At the rear edge of a toy rover's deck a short mast tilts, and a dish tilts on top of it. Sizes in mm from the lower axis, which runs along x.

- Below, two sprung deck lugs stand at x 4.9 to 8.5 on either side. Their seats are 3.4 across, to be spread by 0.2, and open downward. The deck's edge is 5 in front of the axis and its top 0.9 above it.
- Above, the dish's boss is 5.5 wide, with a clip seat of 2.0, also to be spread by 0.2. It turns about an axis 28.8 up, parallel to the lower one, and needs 2.6 of room round it.
- Each snap takes up to 30 N of thumb push.
- The mast should look like equipment, not a bare stick.
- Sun, 60 °C; 100,000 a year.

Both axes and the post lie in one plane, so I part the ABS moulding there. Stubs, post and bar then all come out of two mould halves, without slides.

The foot ends in two stubs, 3.6 mm across, which spread the lugs' seats by 0.2 mm. They reach out to x 7.8. Thicker shoulders beside them stop 0.15 mm short of the lugs and keep the mast centred. A 1.6 mm slit splits the foot into two legs, 2.6 x 3 mm. With 15 N on each stub, 4.2 mm to the side of its leg, the leg bends at 15 x 4.2 / 3.4 = 19 MPa.

The top is a closed fork. Its cheeks are 1.5 mm thick and 5.8 mm apart, 0.15 mm clear of the boss on each side, and joined by a 2.2 mm bar. At 30 N the bar sees 30 x 5.8 / 8 = 22 N·mm, or 21 MPa, about half of what ABS bears. The fork's floor lies 3.1 mm below the bar, so the boss can turn.

The post is 3.3 mm thick and carries a mock junction box and conduit.

The model, in build123d:

```python
"""Dish mast."""

import functools
import math
from build123d import *

LEAD_IN, FLOAT = 0.3, 0.15  # chamfers that guide a piece in; play between each shoulder of the foot and its lug
DISH_MAST_L = 28.8
STUB_D, STUB_X, FOOT_SLIT = 3.6, 7.8, 1.6
LUG_X = 4.9
FORK_X, FORK_T, FORK_Z, FORK_R, FORK_BEND, DISH_BAR_D = 4.4, 1.5, 24.3, 2.4, 1.6, 2.2
JUNCTION_X, JUNCTION_Z, DISH_ROD_D = (1, 6.2), (FORK_Z - 5.6, FORK_Z - 0.6), 3.3
SIDE = Plane.YZ
FRONT = Plane.XZ
CUT = Mode.SUBTRACT


def outline(points, r=0.0):
    with BuildSketch() as sketch:
        area = sum(a[0] * b[1] - a[1] * b[0] for a, b in zip(points, [*points[1:], points[0]]))
        Polygon(*(points if area > 0 else points[::-1]), align=None)
        if r:
            fillet(sketch.vertices(), r)
    return sketch.sketch


def rect(u0, u1, v0, v1, r=0.0):
    return outline([(u0, v0), (u1, v0), (u1, v1), (u0, v1)], r)


def disc(u, v, d):
    with BuildSketch() as sketch:
        with Locations((u, v)):
            Circle(d / 2)
    return sketch.sketch


def arch(u, v, r, foot):
    """Round about (u, v), with straight sides that run to the height foot."""
    way = math.copysign(r, v - foot)
    with BuildSketch() as sketch:
        with BuildLine():
            ThreePointArc((u + way, v), (u, v + way), (u - way, v))
            Polyline((u - way, v), (u - way, foot), (u + way, foot), (u + way, v))
        make_face()
    return sketch.sketch


def prism(sketch, plane, start, end, taper=0.0):
    """The sketch extruded from start to end; it narrows toward end by taper degrees."""
    base = plane.offset(start)
    with BuildPart(mode=Mode.PRIVATE) as body:
        extrude(base * sketch, amount=end - start, dir=plane.z_dir)
        if taper:
            walls = [face for face in body.faces() if abs(face.normal_at().dot(plane.z_dir)) < 0.5]
            draft(walls, base, taper if end > start else -taper)
    return body.part


def pad(sketch, plane, start, end, taper=0.0, mode=Mode.ADD):
    add(prism(sketch, plane, start, end, taper), mode=mode)


def pocket(sketch, plane, start, end, taper=0.0):
    pad(sketch, plane, start, end, taper, CUT)


def rod(a, b, d, tip_d=None):
    a, b = Vector(a), Vector(b)
    base = Plane(a, z_dir=b - a)
    return Solid.make_cone(d / 2, tip_d / 2, (b - a).length, base) if tip_d else Solid.make_cylinder(d / 2, (b - a).length, base)


def peg(u, v, d, plane, start, end, lead=LEAD_IN):
    """A round peg with a lead-in at its tip."""
    step = math.copysign(lead, end - start)
    pad(disc(u, v, d), plane, start, end - step)
    pad(disc(u, v, d), plane, end - step, end, 30)


@functools.cache
def make_dish_mast():
    with BuildPart() as mast:
        add(rod((0, 0, 3), (0, 0, FORK_Z + 0.5), DISH_ROD_D))
        # forked foot, with a stub for each of the deck's lugs
        pad(arch(0, 2.1, 3.4, 0), FRONT, -1.5, 1.5)
        for side in (1, -1):
            add(rod((0, 0, 0), (side * (LUG_X - FLOAT), 0, 0), 4.4))
            peg(0, 0, STUB_D, SIDE, side * (LUG_X - FLOAT), side * STUB_X)
        pocket(arch(0, 2.6, FOOT_SLIT / 2, -3), FRONT, -3, 3)
        # collar, junction box and its conduit
        low, high = JUNCTION_Z
        add(rod((0, 0, low + 0.4), (0, 0, high - 0.6), DISH_ROD_D + 1.1))
        with BuildPart() as box:
            pad(rect(*JUNCTION_X, low, high, 0.9), FRONT, -1.5, 1.5)
            fillet(box.edges().filter_by(Plane.XZ), 0.35)
        for z in (low + 1.3, high - 1.3):
            pad(disc(JUNCTION_X[1] - 2, z, 1.5), FRONT, 1.5, 2.1, 10)
        add(rod((2.3, 0, low + 0.6), (1.7, 0, 8), 1.6, 1.3))
        # closed fork and the dish's bar
        pad(rect(-FORK_X + 0.5, FORK_X - 0.5, FORK_Z, FORK_Z + 1.4), FRONT, -2, 2)
        for side in (1, -1):
            with BuildPart() as cheek:
                pad(arch(0, DISH_MAST_L, FORK_R, FORK_Z), SIDE, side * (FORK_X - FORK_T), side * FORK_X)
                fillet(cheek.faces().sort_by(Axis.X)[-1 if side > 0 else 0].edges(), 0.5)
        for side in (1, -1):  # the fork's lower corners are rounded, inside and outside
            out, inside = side * (FORK_X - FORK_BEND), side * (FORK_X - FORK_T - 0.7)
            pocket(rect(out, side * (FORK_X + 1), FORK_Z - 0.1, FORK_Z + FORK_BEND) - disc(out, FORK_Z + FORK_BEND, 2 * FORK_BEND), FRONT, -3, 3)
            pad(rect(inside, side * (FORK_X - FORK_T), FORK_Z + 1.4, FORK_Z + 2.1) - disc(inside, FORK_Z + 2.1, 1.4), FRONT, -2, 2)
        add(rod((-FORK_X + 1, 0, DISH_MAST_L), (FORK_X - 1, 0, DISH_MAST_L), DISH_BAR_D))
    return mast.part


result = make_dish_mast()
```
